- Cross member under the work board of a spray table; three stand side by side, 402.5 mm apart.
- It fits between two parallel bars, 25 x 25 mm, whose inner faces are 570 mm apart. Each bar has a 6.6 mm cross hole at mid height in line with the rung.
- A 6 mm wooden board lies on bars and rungs together, so their tops must be level.
- Load: 200 N, at worst all at the middle of one rung. Sag under 1 mm.
- Paint drips and thinners.
- Make 36 a year.

The top must be level with 25 mm bars, so a piece of the same height is the simple answer: 25 x 25 mm 6063 T-slot profile, sawn to 570 mm.

With 200 N at the middle and the ends taken as free to turn, the moment is 200 x 570 / 4 = 28.5 Nm. The section modulus is about 1490 mm³, which gives 19 MPa. The sag is 200 x 570³ / (48 x 70,000 x 18,600) = 0.6 mm, inside the 1 mm allowed.

The profile's 5 mm core is already the tapping size for M6, so each end only needs a tap, 18 mm deep. An M6 x 40 screw through the 25 mm bar then has 15 mm of thread. No brackets are needed, and the sawn ends set the spacing of the bars. Anodising stands the thinners.

The model, in FreeCAD:

```python
"""Table rung."""

import math
import FreeCAD as App
import Part
from FreeCAD import Vector

Z = Vector(0, 0, 1)

SMALL_PROFILE = 25
# A T-slot: its mouth, the lip over the nut, the width inside, the straight part's depth and the whole depth.
SLOT_6 = (6.4, 2.2, 14, 4, 8)
CORE_6 = 5
TABLE_DEPTH = 620
RUNG = TABLE_DEPTH - 2 * SMALL_PROFILE


def turned(points, degrees):
    c, s = math.cos(math.radians(degrees)), math.sin(math.radians(degrees))
    return [(round(c * x - s * y, 4), round(s * x + c * y, 4)) for x, y in points]


def t_slot(slot, face):
    """A T-slot in the face x = face, in the order of an anticlockwise outline."""
    mouth, lip, inside, straight, depth = slot
    floor = inside / 2 - (depth - straight)
    half = [(0, mouth / 2), (lip, mouth / 2), (lip, inside / 2), (straight, inside / 2), (depth, floor)]
    return [(face - deep, -y) for deep, y in half] + [(face - deep, y) for deep, y in reversed(half)]


def prism(points, height):
    """A section along z from 0."""
    corners = [Vector(x, y, 0) for x, y in points]
    return Part.Face(Part.makePolygon(corners + corners[:1])).extrude(Z * height)


QUARTERS = (0, 90, 180, 270)
HALF = SMALL_PROFILE / 2
SECTION_25 = [p for a in QUARTERS for p in turned(t_slot(SLOT_6, HALF) + [(HALF, HALF)], a)]


def make_table_rung(size=6, thread=18):
    rung = prism(SECTION_25, RUNG)
    corners = [e for e in rung.Edges
               if min(abs(e.CenterOfMass.x), abs(e.CenterOfMass.y)) > HALF - 0.01]
    rung = rung.makeFillet(1.5, corners)
    rung = rung.cut(Part.makeCylinder(CORE_6 / 2, RUNG))

    # Tapped ends
    for end in (0, 1):
        rung = rung.cut(Part.makeCylinder(size / 2, thread, Vector(0, 0, end * RUNG), Z * (1 - 2 * end)))
    return rung


result = make_table_rung()
Part.show(result)
```
